Each corner of a 240 kg furnace's bottom frame needs a seat for a swivel castor. Measure from the castor's stem axis, in mm.
- The inner faces of two sills, square to each other, lie 19 and 20 away. The sills are 50 high.
- The castor has an M12 stem and a flange of 50 diameter, which reaches under both sills; the seat must be level with their undersides.
- An M12 nut, 19 across flats, sits on top.
- The wheel trails 30 behind the stem and swivels all round.
- On an uneven floor one castor carries half the weight, 1,200 N.
- One design must serve all four corners, left and right.
- 160 pieces a year.

A flat plate in the corner ties both sills together and carries the castor between them. It is laser-cut from 6 mm S235 and welded along two 70 mm edges.

The thickness follows from the trailing wheel, which can stand 50 mm from a sill's face. If that sill took everything, the moment would be 1,200 × 50 = 60 N·m. Over a weld line 70 mm long, 6 mm plate sees 60,000 / (70 × 6² / 6) = 143 MPa. At 4 mm it would be 321 MPa, above the steel's yield of 235.

The 13 mm hole leaves 0.5 mm round the M12 stem. It lies 19 mm from one edge and 20 from the other, so the plate isn't symmetrical. Being flat, it can be turned over, and the same piece fits left and right corners.

The corner that touches neither sill is cut off at 45 degrees, which leaves 25 mm wide ends.

The part in FreeCAD (millimetres):

```python
"""Gusset. Fills a corner of the sills at +x, +y; its origin is the castor's stem."""

import FreeCAD as App
import Part
from FreeCAD import Vector

WIDTH = 940
DEPTH = 600
POST = 40
INNER_X, INNER_Y = WIDTH / 2 - POST, DEPTH / 2 - POST
CASTOR_X = 411
CASTOR_Y = 240
GUSSET, GUSSET_T = 70, 6


def outline(points, z):
    """A polygon face at height z."""
    corners = [Vector(px, py, z) for px, py in points]
    return Part.Face(Part.makePolygon(corners + corners[:1]))


x, y = INNER_X - CASTOR_X, INNER_Y - CASTOR_Y
profile = outline([(x, y), (x - GUSSET, y), (x - GUSSET, y - 25), (x - 25, y - GUSSET), (x, y - GUSSET)], -GUSSET_T / 2)
plate = profile.extrude(Vector(0, 0, GUSSET_T))
hole = Part.makeCylinder(13 / 2, 2 * GUSSET_T, Vector(0, 0, -GUSSET_T))

result = plate.cut(hole)
Part.show(result)
```
